Inside a glue cell a small table carries a purge block and an optical needle finder. Its top plate is 180 × 165 × 12 mm, and its upper face must lie 84 mm above the machine's deck. We need the support under its front edge; the same piece goes under the rear edge.

Two M6 screws come down through the top plate, 65 mm to either side of the middle and 6 mm in from its edge. They go into threads in the deck directly below. The finder's cable drops to the deck behind your part, so the space between the two supports stays open.

Wiping the table pushes it sideways with perhaps 50 N. It must not shift, as the robot measures its needle there. Glue drips are likely. 120 a year.

The height is settled: 84 − 12 = 72 mm. A plain upright plate of 6061, 180 mm long like the top's edge and 12 mm thick, carries it and leaves the middle open for the cable. It has no pockets for glue to collect in.

The screws pass right through the wall's height in two 6.6 mm holes, so the same four screws clamp top, walls and deck together and the wall needs no threads. With the screw line 6 mm from the edge, 12 mm of thickness puts the holes in the middle and leaves 2.7 mm on each side.

If one wall took all of the 50 N across its thin direction, it would bend with 50 × 72 / (180 × 12² / 6) = 0.8 N/mm². Milling both ends parallel matters more than strength, since they set the table's height and level. The long holes are drilled in a jig.

The model, in build123d:

```python
"""Station wall."""

from build123d import *

CLEAR = {3: 3.4, 4: 4.5, 5: 5.5, 6: 6.6, 8: 9, 10: 11, 12: 13.5}
STATION_W = 180
STATION_H = 84
STATION_T = 12
STATION_SCREW_X = 65
ORIGIN = Location()
CUT = Mode.SUBTRACT


def grid_of(w, h, at=ORIGIN):
    return [at * Pos(x, y, 0) for x in sorted({-w / 2, w / 2}) for y in sorted({-h / 2, h / 2})]


def raised(places, z):
    return [p * Pos(0, 0, z) for p in places]


def block(x, y, z, mode=Mode.ADD):
    """A box; each size is (from, to), or a width about the origin."""
    spans = [sorted(s) if isinstance(s, tuple) else (-s / 2, s / 2) for s in (x, y, z)]
    with Locations(tuple(a for a, b in spans)):
        Box(*(b - a for a, b in spans), align=Align.MIN, mode=mode)


def rod(d, z0, z1, at=ORIGIN, mode=Mode.ADD):
    """A cylinder along z of one place, or of each of a list."""
    with Locations(*raised(at if isinstance(at, list) else [at], (z0 + z1) / 2)):
        Cylinder(d / 2, abs(z1 - z0), mode=mode)


with BuildPart() as wall:
    block(STATION_W, STATION_T, (0, STATION_H - STATION_T))
    rod(CLEAR[6], 0, STATION_H, grid_of(2 * STATION_SCREW_X, 0), CUT)

result = wall.part
```
